In a wall clock with its gears on show, an openwork bridge keeps nine gears on their pins without hiding them; 30,000 a year. Taking z from the wall and x, y from the hands' axis, the 3 mm pins end at z = 43.3 and the gears' 6.9 mm hubs at z = 40.6, at (-41.7, -44.2), (57.1, -29.9), (-51.5, 49.1), (11.3, -105.6), (-102.2, 1.8), (75.4, 29.9), (55.9, 72.6), (14.5, 50.6) and (9.1, 99), and a loose pinion with a 9.4 mm hub at (12.5, -70) must stay in too. The centre stands on a 21 mm turret at z = 40.4, with a moulding stub 5 mm wide at (7.3, 0), and is clamped at z = 42 at most by an M8 nut on a 14 mm washer; 2.9 mm screws rise through a plate at z = 32 at (-51, 115.5), (-119, -30.5), (122.5, -10.5) and (54.5, -118), and the hour hand sweeps at z = 47.

The back lies at z = 41, which leaves the gears 0.4 mm of end float. I mould the bridge in ABS and paint it silver: a flat web 2.3 mm thick with bars 6 to 11 mm wide. Raised ornaments add only 0.8 mm and stay 2.9 mm below the hour hand.

Eyes of 3.8 mm pass the pin tips with 0.4 mm all round, yet stop the hubs. An 8 mm opening over the pinion likewise holds its wider hub.

The hub's floor is 1.6 mm thick, from the turret to z = 42, in a 16.4 mm recess for the washer. A notch 0.6 mm high clears the stub. Four legs 6.5 mm across take the screws.

Two spoked wheels, 70 mm across, are part of the web. The upper one hangs on a single bar, a weak spot I accept for its look.

The model, in CadQuery:

```python
"""Bridge. The skeleton with its two spoked wheels: it keeps the gears on their pins, and so the pins in the plate."""

from math import cos, dist, radians, sin, tan
import cadquery as cq


def polar(r, angle, about=(0, 0)):
    return about[0] + r * cos(radians(angle)), about[1] + r * sin(radians(angle))


DRAFT, BLEND = 0.75, 0.5
PILOT_D = 2.3
BOSS_D = 6.5
PLATE_BACK = 30
PLATE_FRONT = 32
TURRET_TOP = 40.4
BUSH_HOLE = 8.3
GATE_D = 5  # the plate's sprue, on the turret
PIN_EYE = 3.8
BRIDGE_BACK, BRIDGE_FRONT, RELIEF = 41, 43.3, 0.8
LEGS = TOP_LEG, LEFT_LEG, RIGHT_LEG, LOW_LEG = (-51, 115.5), (-119, -30.5), (122.5, -10.5), (54.5, -118)
WHEEL_OUT, WHEEL_IN, WHEEL_HUB = 35, 27.3, 7.5
HUB_R, HUB_STEP, HUB_BORE = 13.2, 10.2, 8.2
HUB_SEAT = PLATE_BACK + 12  # the movement's nut clamps the hub to the turret: 12 is the thickest dial that it takes
ROSETTE_R = 9
MODULE = 1.25
LARGE = 75
HOLED = 50
MEDIUM = 36
SMALL = 25
PINION = 21
MOTOR_AT = (12.5, -70)  # behind the bridge's open eye
TRAIN = {  # gear: its teeth, its driver, and the way it lies from that
    "lower left": (LARGE, "motor", 154.5),
    "right": (LARGE, "motor", 42),
    "upper left": (LARGE, "lower left", 96),
    "bottom": (MEDIUM, "motor", 268),
    "left": (MEDIUM, "upper left", 223),
    "outer idler": (SMALL, "right", 73),
    "upper right": (HOLED, "outer idler", 114.5),
    "inner idler": (SMALL, "upper right", 208),
    "top": (MEDIUM, "upper right", 150.5),
}
TEETH, AT = {"motor": PINION}, {"motor": MOTOR_AT}
for gear, (teeth, driver, way) in TRAIN.items():
    TEETH[gear], AT[gear] = teeth, polar(MODULE * (teeth + TEETH[driver]) / 2, way, AT[driver])
PINS = [AT[gear] for gear in TRAIN]


def lean(height):
    return abs(height) * tan(radians(DRAFT))


def post(d, root, tip):
    """A round boss or core, d across at its root, drafted toward its tip."""
    outline = [(0, root), (d / 2, root), (d / 2 - lean(tip - root), tip), (0, tip)]
    return cq.Workplane("XZ").polyline(outline).close().revolve(360, (0, 0), (0, 1))


def corners(r, count, first, centre):
    """The corners of a regular polygon, the first of them at the angle given."""
    return [polar(r, first + i * 360 / count, centre) for i in range(count)]


wheels = {AT["upper left"]: 26, AT["lower left"]: 8}  # angle of the first spoke
rosettes = {AT["inner idler"]: 55, AT["outer idler"]: 80, AT["right"]: 45, AT["bottom"]: 55}  # angle of the cross
hexagons = [AT["top"], AT["upper right"]]
bars = [  # width, then the way
    (11, TOP_LEG, LEFT_LEG), (10, TOP_LEG, (14.5, 46.5)), (9.7, (-118, -29), (-23, 3)), (8.7, (-118.5, -32), (9, -109.5)),
    (6.2, (-23, 86.5), *hexagons, AT["outer idler"]), (7.7, AT["inner idler"], AT["upper right"]),
    (11, AT["inner idler"], (74, 32)), (7.2, (14, 48), (55.5, -27)), (9.6, AT["outer idler"], AT["right"]),
    (7.7, (78, 33.5), RIGHT_LEG, (107.5, -43), (96.5, -44), (85.5, -60.5), (86.5, -74), LOW_LEG),
    (8.8, (LOW_LEG[0], -30), LOW_LEG), (10, AT["bottom"], LOW_LEG)]
webs = [
    [(3, 11.5), (7.5, 6.5), (27, 19.5), (20, 42), (11.5, 43), (16, 33.5)],
    [(-25, -2), (-11, -4.5), (-10, 1), (-20, 7.8), (-24, 7.8)],
    [(1, -10), (7, -64), (19.5, -64), (9.5, -8)],
    [(7, -77), (1.5, -104), (18, -103), (15.5, -77)],
    [(20, -68.5), (19, -76), (52, -78), (52, -57)]]

thickness = BRIDGE_FRONT - BRIDGE_BACK
back = cq.Workplane("XY", origin=(0, 0, BRIDGE_BACK))
front = cq.Workplane("XY", origin=(0, 0, BRIDGE_FRONT))

bridge = back.circle(HUB_R).extrude(thickness)
for width, *way in bars:
    for start, end in zip(way, way[1:]):
        middle = ((start[0] + end[0]) / 2, (start[1] + end[1]) / 2, BRIDGE_BACK)
        along = cq.Plane(origin=middle, xDir=(end[0] - start[0], end[1] - start[1], 0), normal=(0, 0, 1))
        bridge = bridge.union(cq.Workplane(along).slot2D(dist(start, end) + width, width).extrude(thickness))
for web in webs:
    bridge = bridge.union(back.polyline(web).close().extrude(thickness))
bridge = (
    bridge
    .union(back.pushPoints([MOTOR_AT]).circle(10).extrude(thickness))
    .cut(back.pushPoints([MOTOR_AT]).circle(4).extrude(thickness))
    .union(back.pushPoints(LEGS).circle(7.5).extrude(thickness))
    .cut(back.polyline(corners(4.2, 5, 180, (48.5, -67.5))).close().extrude(thickness))
)

spoke = (
    back.polyline([(0, -4.8), (WHEEL_IN + 1, -2.6), (WHEEL_IN + 1, 2.6), (0, 4.8)]).close().extrude(thickness)
)
for centre, angle in wheels.items():
    bridge = (
        bridge
        .union(back.pushPoints([centre]).circle(WHEEL_OUT).extrude(thickness))
        .cut(back.pushPoints([centre]).circle(WHEEL_IN).extrude(thickness))
        .union(back.pushPoints([centre]).circle(WHEEL_HUB).extrude(thickness))
    )
    for turn in (0, 120, 240):
        bridge = bridge.union(spoke.rotate((0, 0, 0), (0, 0, 1), angle + turn).translate((*centre, 0)))

bridge = bridge.union(back.pushPoints(list(rosettes)).circle(ROSETTE_R).extrude(thickness))
for centre in hexagons:
    bridge = bridge.union(back.polyline(corners(ROSETTE_R, 6, 30, centre)).close().extrude(thickness))

# raised ornaments
for centre in wheels:
    bridge = (
        bridge
        .union(front.pushPoints([centre]).circle(WHEEL_OUT - 1).circle(WHEEL_IN + 1).extrude(RELIEF))
        .union(front.pushPoints([centre]).circle(WHEEL_HUB - 1).circle(4).extrude(RELIEF))
    )
rosette = (
    front.circle(ROSETTE_R - 1.5).circle(2.6).extrude(RELIEF)
    .cut(front.rect(2 * ROSETTE_R, 1).extrude(RELIEF))
    .cut(front.rect(1, 2 * ROSETTE_R).extrude(RELIEF))
)
for centre, angle in rosettes.items():
    bridge = bridge.union(rosette.rotate((0, 0, 0), (0, 0, 1), angle).translate((*centre, 0)))
for centre in hexagons:
    hexagon = front.polyline(corners(ROSETTE_R - 1.3, 6, 30, centre)).close().extrude(RELIEF)
    bridge = bridge.union(hexagon.cut(front.pushPoints([centre]).circle(2.6).extrude(RELIEF)))

# stands on the turret, and is notched over the stub of its sprue
turret = cq.Workplane("XY", origin=(0, 0, TURRET_TOP))
step = (
    turret.circle(HUB_STEP).extrude(BRIDGE_BACK - TURRET_TOP)
    .cut(turret.center(HUB_R / 2, 0).rect(HUB_R, GATE_D + 1).extrude(BRIDGE_BACK - TURRET_TOP))
)
bridge = bridge.union(step).cut(post(2 * HUB_STEP, BRIDGE_FRONT, BRIDGE_FRONT - RELIEF))
bridge = (
    bridge.copyWorkplane(front)
    .pushPoints([(0, 0)])
    .cboreHole(BUSH_HOLE, 2 * HUB_BORE, BRIDGE_FRONT - HUB_SEAT)
)
bridge = bridge.copyWorkplane(front).pushPoints(PINS).hole(PIN_EYE)

for leg in LEGS:
    bridge = (
        bridge
        .union(post(BOSS_D, BRIDGE_BACK, PLATE_FRONT).translate((*leg, 0)))
        .cut(post(PILOT_D + 0.1, PLATE_FRONT, BRIDGE_BACK).translate((*leg, 0)))
    )
bridge = (
    bridge.edges("%CIRCLE")
    .filter(lambda root: abs(root.radius() - BOSS_D / 2) < 0.01 and abs(root.Center().z - BRIDGE_BACK) < 0.01)
    .fillet(BLEND)
)

result = bridge
```
